400,000 a year of one small compound gear, used in two toy gearboxes. It takes the drive from a motor's worm and passes it on. z runs along its axis from the worm's centreline.

- Worm: nylon (PA6), single start, module 0.5, 5 mm pitch diameter, 8.45 mm away, 10,000 rpm. Its thread is 0.12 mm thinner than half its pitch. The reduction is 24:1.
- Next gear, first gearbox: 36 teeth, module 0.5, profile shift −0.3, 11.4 mm away, teeth at z 3.2 to 6.7.
- Next gear, second gearbox: 41 teeth, same module and shift, 12.65 mm away, teeth at z 5 to 8.
- Fixed steel pin, 2 mm.
- Case faces at z −5.2 and 8.5. The room round the wheel is 13.8 mm across.

Torque reaches 0.046 N m when a child forces the toy. It is greased once and must run quietly.

One piece has to suit both gearboxes, so the pinion is made long enough for either mate. It runs from z 1.75 to 8.3.

I mould it in acetal, which slides well on a steel pin and on the worm. The 24-tooth wheel is 3.5 mm wide, centred on the worm, with straight teeth so that it draws without unscrewing. The worm's thinned thread leaves room for them to cross it at an angle.

The mates' centre distances call for a 10-tooth pinion. A shift of +0.3 matches theirs and thickens the roots. Its worst load is 0.046/0.0025 = 18 N. On the 3 mm wide mate that makes 18/(3 × 0.5 × 0.3) = about 40 MPa, below acetal's yield of roughly 65 for a short overload. But sharp corners at the pinion's roots would roughly double the stress there, to 2 × 40 = 80 MPa, 15 over the yield. So the roots have a radius of 0.15 mm: that still clears the mates' tips and brings the peak down to about 1.5 × 40 = 60 MPa, a thin margin.

The bore is 2.2 mm, which leaves 0.9 mm of wall under the pinion's teeth. A 4.2 mm hub reaches z −5, so the gear floats 0.4 mm between the case faces.

CAD program (CadQuery, mm):

```python
"""Worm wheel."""

import math
import cadquery as cq

FINE = 0.5
SHIFT = 0.3
BACKLASH = 0.06
PINION = 10
ROOT_R = 0.15  # in the corners at the pinion's roots; clears the mates' tips
WORM_WHEEL = 24
PIN_D = 2
BORE_CHAMFER = 0.28


def turned(point, degrees):
    c, s = math.cos(math.radians(degrees)), math.sin(math.radians(degrees))
    return point[0] * c - point[1] * s, point[0] * s + point[1] * c


def teeth(module, count, shift, z):
    """An involute outline of 20 degrees at height z, with a tooth on the x axis."""
    angle, r = math.radians(20), module * count / 2
    base, tip, root = r * math.cos(angle), r + module * (shift + (0.9 if count == PINION else 1)), r - module * (1.35 - shift)
    involute = lambda a: math.tan(a) - a
    half = lambda radius: math.degrees((math.pi / 2 + 2 * shift * math.tan(angle) - BACKLASH / module) / count + involute(angle) - involute(math.acos(min(base / radius, 1))))
    point = lambda radius, degrees: turned((radius, 0), degrees)
    flank = (base + tip) / 2
    outline = cq.Workplane("XY", origin=(0, 0, z))
    for k in range(count):
        middle = 360 * k / count
        foot = point(root, middle - half(base))
        outline = outline.lineTo(*foot) if k else outline.moveTo(*foot)
        outline = (
            outline
            .lineTo(*point(base, middle - half(base)))
            .threePointArc(point(flank, middle - half(flank)), point(tip, middle - half(tip)))
            .threePointArc(point(tip, middle), point(tip, middle + half(tip)))
            .threePointArc(point(flank, middle + half(flank)), point(base, middle + half(base)))
            .lineTo(*point(root, middle + half(base)))
        )
    return outline.close()


def bore(low, high, diameter):
    """A gear's bore, chamfered at both ends."""
    r, c = diameter / 2, BORE_CHAMFER
    return (
        cq.Workplane("XZ")
        .polyline([(0, low), (r + c, low), (r, low + c), (r, high - c), (r + c, high), (0, high)])
        .close()
        .revolve(360, (0, 0), (0, 1))
    )


def make_worm_wheel():
    pinion = (
        teeth(FINE, PINION, SHIFT, 1.75)
        .extrude(6.55)
        .edges("|Z")
        .filter(lambda e: math.hypot(e.Center().x, e.Center().y) < 2.1)  # the roots lie at 1.98, the flanks begin at 2.35
        .fillet(ROOT_R)
    )
    boss = cq.Workplane("XY", origin=(0, 0, -5)).circle(4.2 / 2).extrude(3.25, taper=-1)
    return (
        teeth(FINE, WORM_WHEEL, 0, -1.75)
        .extrude(3.5)
        .union(pinion)
        .union(boss)
        .cut(bore(-5, 8.3, PIN_D + 0.2))
    )


result = make_worm_wheel()
```
